- Joins a gripper to a robot arm's tool flange and houses the gripper's circuit board. One per robot, 150 a year.
- Datum: the flange's face; z toward the gripper.
- Flange: 31.5 mm recess, 6 mm deep, with a 28 mm bore behind it; four M6 threads on 50 mm from 0 degrees; 6 mm pin hole on the same circle at 135 degrees.
- Gripper base: 75 mm across, with a 64.96 mm spigot 2 mm long. Four M2.5 screws on 70 mm at 55, 125, 235 and 305 degrees; 2 mm pin on 70 mm at 90 degrees.
- The gripper's 53 mm motor projects 3.7 mm below its seat.
- Board: 49 mm round, 1.2 mm thick, two M2 screws on 42 mm at 45 and 225 degrees. Leave 8 mm beneath and 4 mm above.
- The gripper's lead is plugged into a socket behind the flange, through this part.
- Loads: 34 N m torque, 8 N m bending.

Board and motor set the depth: 8 + 1.2 + 4.1 + 3.7 = 17 mm. With a 5 mm floor the coupling is a cup 22 mm long, turned from aluminium 6061-T6 and anodised.

A 31.46 mm spigot, 3 mm long, centres it in the flange. The floor's four M6 cap screws stand inside the cup, and their heads clear the 65 mm bore by 2.5 mm. A 25 mm hole through the floor passes the plug before the board goes in.

The wall is 5 mm thick, because the gripper's M2.5 threads run down into its rim. That leaves 1.25 mm of metal on each side of a thread.

Both pins are pressed in here, in reamed holes of 5.98 and 1.98 mm, and slide into the neighbours. They fix the gripper's angle, so it returns to the same place after service. Two M2 threads in the floor take the board's spacers.

The part in CadQuery (millimetres):

```python
"""Coupling. z = 0 is the rim that carries the gripper; the flange's face lies at z = -22."""

import math
import cadquery as cq

DRIVER_PITCH = 42
FLANGE_PCD = 50
FLANGE_BORE = 15.75
PLUG_WAY = (14, 12.5)  # radii of the bores in flange and coupling, through which the gripper's lead is plugged in
GRIP_R = 37.5
GRIP_BORE = 32.5
COUPLING_L = 22
COUPLING_FLOOR = 5
GRIP_PCD = 70
PITCH = {2: 0.4, 2.5: 0.45, 3: 0.5, 4: 0.7, 5: 0.8, 6: 1, 8: 1.25}
CLEAR = {2: 2.2, 2.5: 2.7, 3: 3.4, 4: 4.5, 5: 5.5, 6: 6.6, 8: 9}


def polar(r, angle):
    return r * math.cos(math.radians(angle)), r * math.sin(math.radians(angle))


def hole_shape(d, depth):
    """A drilled hole with its conical end, downwards from the origin."""
    r = d / 2
    side = [(0, 0), (r, 0), (r, -depth), (0, -depth - 0.6 * r)]
    return cq.Workplane("XZ").polyline(side).close().revolve(360, (0, 0, 0), (0, 1, 0)).val()


TOOL_PIN = polar(FLANGE_PCD / 2, 135)
GRIP_SPOTS = [polar(GRIP_PCD / 2, t) for t in (55, 125, 235, 305)]
GRIP_PIN = polar(GRIP_PCD / 2, 90)

# cup with eased rims
body = (
    cq.Workplane("XY")
    .circle(GRIP_R)
    .extrude(-COUPLING_L)
    .cut(cq.Workplane("XY").circle(GRIP_BORE).extrude(COUPLING_FLOOR - COUPLING_L))
    .faces(">Z or <Z")
    .edges()
    .chamfer(0.5)
)

# spigot that enters the flange, and the way for the plug
spigot = (
    cq.Workplane("XY", origin=(0, 0, -COUPLING_L))
    .circle(FLANGE_BORE - 0.02)
    .extrude(-3)
    .faces("<Z")
    .edges()
    .chamfer(0.5)
)
plug_way = cq.Workplane("XY").circle(PLUG_WAY[1]).extrude(-COUPLING_L - 4)
body = body.union(spigot).cut(plug_way)

# through the floor: screws, driver posts and tool pin
body = (
    body.faces(">Z")
    .workplane(origin=(0, 0, 0))
    .polarArray(FLANGE_PCD / 2, 0, 360, 4)
    .hole(CLEAR[6])
    .polarArray(DRIVER_PITCH / 2, 45, 360, 2)
    .hole(2)
    .pushPoints([TOOL_PIN])
    .hole(5.98)
)

# in the rim: M2.5 threads and the gripper's pin
grip_core = hole_shape(2.5 - PITCH[2.5], 7 + 2 * PITCH[2.5])
grip_pin = hole_shape(1.98, 5.5)
result = (
    body.faces(">Z")
    .workplane(origin=(0, 0, 0))
    .pushPoints(GRIP_SPOTS)
    .hole(2.5, 7)
    .pushPoints(GRIP_SPOTS)
    .cutEach(lambda loc: grip_core.moved(loc), True)
    .pushPoints([GRIP_PIN])
    .cutEach(lambda loc: grip_pin.moved(loc), True)
)
```
